- One of two upright arms that join a fork carriage to its mast rollers.
- Datum: the carriage's front face, y = 0 and positive to the rear; z from the floor with the carriage lowered.
- Front plate: rear face at y = 20, up to z = 528. A second plate behind it: rear face at y = 45, up to z = 328. Up to z = 191, slots for the forks leave it only under the inner 8 of the arm's thickness.
- Two roller pins, welded in, at y = 104, z = 110 and 480. Their shoulders are 45 across; their spigots are 25 across and 16 long, the last 4 chamfered for the weld. The rollers' mid-plane is 16 outside the arm's outer face.
- Each roller carries 14 kN along y, in opposite directions. With a rated pallet 100 off centre, one pin of each arm is also pushed inward with 3.7 kN.
- A chassis bar lies below z = 80. The mast's cross member begins at y = 155.5.
- A mast stop has its front at y = 140. At full lift its underside is at z = 470. The arm must hit it after 5 mm of overrun.
- 240 a year.

The rollers push along y, in the plane of an upright plate, so a flat arm suits the main load. The pins stand out sideways, though: 14 kN x 26 mm from roller to plate middle is 364 N·m of bending. A pallet off centre adds 3.7 kN x 84 mm from the upper pin to the front plate, or 311 N·m. In 20 mm S355, even if only 100 mm of height takes both, that is 101 MPa, under a third of the yield point. The spigots bear on 12 mm of the holes' length: 14,000/(25 x 12) = 47 MPa. Shoulders and welds keep the pins from tilting.

The outline is cut by laser and steps round both carriage plates, so the arm is welded to the rear one low down and to the front one above it. Up to z = 191 the forks' slots leave only its inner side to weld. Even if it were held only above them, 81 from the lower pin, its 91 x 20 section would see 41 MPa from the roller, 49 from the side push and 35 in twist, 109 together. It starts at z = 84, 4 clear of the chassis bar, and ends at 525.

The rear edge runs at y = 136, which passes the mast stop by 4. From z = 430 to 465 it steps out to 151.5, and this shoulder meets the stop after the 5 mm of overrun while still clearing the cross member by 4. The pin holes are cut under size and bored to 25 in one clamping, so the rollers stand true to each other; a reamer would only follow the holes as cut.

The part in build123d (millimetres):

```python
"""Roller arm, drawn lying flat: x here is the brief's y, y is its z, and the thickness runs along z.

Its shoulder meets the mast stop, here called the lug, should the carriage overrun.
"""

from build123d import *

CUT = Mode.SUBTRACT
WELD_GAP = 0.3
LEG_Z = (20, 80)
LEG_TOP = LEG_Z[1]
STROKE = 1450
MAST_TOP = 1955
RAIL_D = 103
RAIL_Y = 104
RAIL_BACK = RAIL_Y + RAIL_D / 2
LUG_T, NOSE_Y, OVERRUN = 25, 140, 5  # the lug's nose stops the carriage this far past its stroke
LUG_Z = MAST_TOP - 10 - LUG_T
LIFT_GUIDES = (110, 480)
SPIGOT_D = 25
APRON_Z = (20, 328)
APRON_T = 20
BACKING_T = 25
ARM_T = 20


def outline(points):
    """A face through corners (u, v) or (u, v, radius)."""
    face = Face(Wire.make_polygon([p[:2] for p in points]))
    for u, v, *radius in points:
        if radius and radius[0]:
            face = face.fillet_2d(radius[0], [face.vertices().sort_by_distance((u, v, 0))[0]])
    return face if face.normal_at().Z > 0 else -face


def holes(points, d):
    with Locations(*points):
        Circle(d / 2, mode=CUT)


back, low, top, edge, shoulder = APRON_T + BACKING_T, LEG_TOP + 4, LIFT_GUIDES[1] + 45, NOSE_Y - 4, LUG_Z - STROKE - OVERRUN
with BuildPart() as part:
    with BuildSketch():
        add(outline([(back, low), (edge, low, 20), (edge, shoulder - 70), (RAIL_BACK - 4, shoulder - 35), (RAIL_BACK - 4, shoulder), (edge, shoulder, 3), (edge, top - 8, 24), (APRON_T, top),
                     (APRON_T, APRON_Z[1] + WELD_GAP), (back, APRON_Z[1] + WELD_GAP)]))
        holes([(RAIL_Y, z) for z in LIFT_GUIDES], SPIGOT_D)
    extrude(amount=ARM_T)

result = part.part
```
